Three reaction wheels in a spacecraft must spin about axes square to each other, so each needs a support that leans its spin axis 54.74° from the normal of one flat deck. The wheel weighs about 20 kg and has a 298 mm square base with four 5.5 mm holes on a 260 mm square; the deck is a 27 mm sandwich that takes M5 screws from its far side wherever they're wanted, and leaves 360 × 330 mm for each support. Launch shakes the wheel at 20 g in any direction, and three supports are needed in the year.

At 20 g the wheel pulls with 20 × 9.81 × 20 = 3.9 kN, so an open, cantilevered seat is a poor choice. I fold one strip into a triangle instead: foot, upright wall, slope, foot. With the deck it closes into a stiff frame.

The strip is 6 mm 5052-H32, cut by laser and bent over 9 mm inside radii, which this alloy takes without cracking. The slope measures 380 mm between its bend corners. After the bends about 336 mm stays flat; the 298 mm base lies on it except for 3 mm at the top, where the sheet curves away. The strip is as wide as the base.

Holes for the wheel and the deck are tapped M5 straight into the sheet, six millimetres of thread, so no nut has to be held inside the triangle. The feet reach 55 mm past the bends and keep their screws 38 mm out. A 200 mm hole in the slope and a 180 mm one in the wall take out about 0.9 kg.

CAD program (build123d, mm):

```python
"""Wheel bracket."""

import math
from functools import cache
from build123d import *

UP = (Align.CENTER, Align.CENTER, Align.MIN)
DOWN = (Align.CENTER, Align.CENTER, Align.MAX)


def polar(r, angle):
    return r * math.cos(math.radians(angle)), r * math.sin(math.radians(angle))


def corners(x, y):
    return [(x, y), (-x, y), (-x, -y), (x, -y)]


WHEEL_R = 149
WHEEL_FIX = corners(130, 130)
WEDGE_T, WEDGE_FACE, WEDGE_FOOT, WEDGE_ANGLE = 6, 380, 55, 54.74  # three wheels at this slope stand square to each other
WEDGE_RUN, WEDGE_RISE = polar(WEDGE_FACE, WEDGE_ANGLE)
WEDGE_FIX = corners(WEDGE_RUN / 2 + 38, 120)


def holes(points, d, z, depth):
    """Holes of diameter d in the part being built, from height z upward (downward for a negative depth)."""
    with Locations(*((x, y, z) for x, y in points)):
        Cylinder(d / 2, abs(depth), align=UP if depth > 0 else DOWN, mode=Mode.SUBTRACT)


def bores(place, points, d, depth):
    """Holes from the face at place, into the part being built."""
    with Locations(*(place * Pos(x, y) for x, y in points)):
        Cylinder(d / 2, depth, align=DOWN, mode=Mode.SUBTRACT)


def strip(points, t, radius):
    """The side view, on XZ, of sheet that is bent along points of its middle plane."""
    with BuildSketch(Plane.XZ) as sketch:
        with BuildLine():
            FilletPolyline(*points, radius=radius + t / 2)
        trace(line_width=t)
    return sketch.sketch


WEDGE_SEAT = Pos(0, 0, WEDGE_T / 2 + WEDGE_RISE / 2) * Rot(0, WEDGE_ANGLE, 0) * Pos(-6, 0, WEDGE_T / 2)


def slope(run, rise, width):
    """A slope of bent sheet between two feet, with its high end at -x."""
    x, z = run / 2, WEDGE_T / 2
    with BuildPart() as sheet:
        extrude(strip([(-x - WEDGE_FOOT, z), (-x, z), (-x, rise + z), (x, z), (x + WEDGE_FOOT, z)], WEDGE_T, 1.5 * WEDGE_T), width / 2, both=True)
    return sheet.part


@cache
def make_wheel_bracket():
    x, z = WEDGE_RUN / 2, WEDGE_T / 2
    with BuildPart() as bracket:
        add(slope(WEDGE_RUN, WEDGE_RISE, 2 * WHEEL_R))
        bores(WEDGE_SEAT, [(0, 0)], 200, WEDGE_T)
        bores(WEDGE_SEAT, WHEEL_FIX, 5, WEDGE_T)
        bores(Pos(-x - z, 0, WEDGE_RISE / 2 - 10) * Rot(0, -90, 0), [(0, 0)], 180, WEDGE_T)
        holes(WEDGE_FIX, 5, 0, WEDGE_T)
    return bracket.part


result = make_wheel_bracket()
```
